This wheel drives a saw band, 3,970 long, 27 wide and 0.9 thick. The band runs round two equal wheels 1,340 apart; the other one has 6 mm of take-up.

Datum: the middle of the band's width, positive toward the machine. The teeth are on the positive side, 3 deep, and must not touch the wheel. The shaft has a 40 mm seat from -34 to a shoulder at +20, with a key 12 x 8 x 50 centred at -6.5 that stands 3 out of the shaft. An 8 thick washer and a bolt hold the wheel on. The cover's inside is at -48.

The band pulls the wheel sideways with 10 kN. Torque is 235 N m, with peaks of 350, and speed up to 101 rpm, in coolant and chips. 150 a year.

The band's length fixes the diameter: (3,970 - 2,680) / π - 0.9 = 410 mm. At 150 a year a sand casting suits a wheel with hub, web and rim. Grey iron turns well and gives the band a hard-wearing tread.

The tread ends at +8. The band reaches +13.5, so the teeth and their 3 mm gullets hang free. A flange 6 high, at -14.5, stands 1 mm off the band's back and catches it if it wanders.

The hub runs from -35 to +20. It stands 1 mm past the shaft's end, so the washer clamps the hub and not the shaft. The keyway is broached. The key's straight 38 mm presses with 11,750 / (38 x 3) = 103 N/mm², and with 154 at the peaks, which iron takes.

The web is 12 mm thick, with six 80 mm windows to save weight. Hub and rim have 2° of draft for the mould. Tread, flange, bore and the hub's two ends are turned, the ends square to the bore, then the wheel is painted and balanced.

CAD program (OpenSCAD, mm):

```openscad
// Drive wheel.

$fn = 96;

BLADE_W = 27;
WHEEL_D = 410;
DRIVE_HUB = [42, -35, 20];  // radius, ends in z
WHEEL_WEB = [-12, 0];
WHEEL_RIM = [-20, 8];
WHEEL_FLANGE = -BLADE_W / 2 - 1;
WHEEL_RIM_T = 21;
WHEEL_FLANGE_H = 6;
WHEEL_WINDOW_D = 80;
WHEEL_WINDOW_CIRCLE = 245;
WHEEL_FILLET = 4;
DRIVE_BORE = 40;
BORE_LEAD = 0.5;
KEY_W = 12;
KEYWAY_TOP = 23.3;
DRAFT = tan(2);
eps = 0.01;

// Hub, web and rim in (radius, z), with fillets where the web meets the hub and the rim.
module web_profile() {
    r = DRIVE_HUB[0];
    inside = WHEEL_D / 2 - WHEEL_RIM_T;
    offset(r = -WHEEL_FILLET, $fn = 32) offset(delta = WHEEL_FILLET)
        polygon([
            [0, DRIVE_HUB[1]],
            [r, DRIVE_HUB[1]],
            [r + DRAFT * (WHEEL_WEB[0] - DRIVE_HUB[1]), WHEEL_WEB[0]],
            [inside, WHEEL_WEB[0]],
            [inside + DRAFT * (WHEEL_WEB[0] - WHEEL_RIM[0]), WHEEL_RIM[0]],
            [WHEEL_D / 2, WHEEL_RIM[0]],
            [WHEEL_D / 2, WHEEL_RIM[1]],
            [inside + DRAFT * (WHEEL_RIM[1] - WHEEL_WEB[1]), WHEEL_RIM[1]],
            [inside, WHEEL_WEB[1]],
            [r + DRAFT * (DRIVE_HUB[2] - WHEEL_WEB[1]), WHEEL_WEB[1]],
            [r, DRIVE_HUB[2]],
            [0, DRIVE_HUB[2]]
        ]);
}

module flange_profile() {
    translate([WHEEL_D / 2 - 1, WHEEL_RIM[0]])
        square([WHEEL_FLANGE_H + 1, WHEEL_FLANGE - WHEEL_RIM[0]]);
}

// The bore in (radius, z), with a lead-in at both ends.
module bore_profile() {
    r = DRIVE_BORE / 2;
    z0 = DRIVE_HUB[1];
    z1 = DRIVE_HUB[2];
    polygon([
        [-1, z0 - eps],
        [r + BORE_LEAD + eps, z0 - eps],
        [r, z0 + BORE_LEAD],
        [r, z1 - BORE_LEAD],
        [r + BORE_LEAD + eps, z1 + eps],
        [-1, z1 + eps]
    ]);
}

// Cast, with six windows in the web. The blade's back runs 1 off the flange; its teeth overhang the rim.
module band_wheel() {
    thick = WHEEL_WEB[1] - WHEEL_WEB[0];
    difference() {
        rotate_extrude($fn = 240)
            difference() {
                union() {
                    web_profile();
                    flange_profile();
                }
                bore_profile();
            }
        for (k = [0:5])
            rotate([0, 0, 60 * k])
                translate([WHEEL_WINDOW_CIRCLE / 2, 0, WHEEL_WEB[0] - eps])
                    cylinder(h = thick + 2 * eps, r1 = WHEEL_WINDOW_D / 2, r2 = WHEEL_WINDOW_D / 2 + 0.5);
    }
}

difference() {
    band_wheel();
    // keyed hub 40
    translate([0, -KEY_W / 2, DRIVE_HUB[1] - eps])
        cube([KEYWAY_TOP, KEY_W, DRIVE_HUB[2] - DRIVE_HUB[1] + 2 * eps]);
}
```
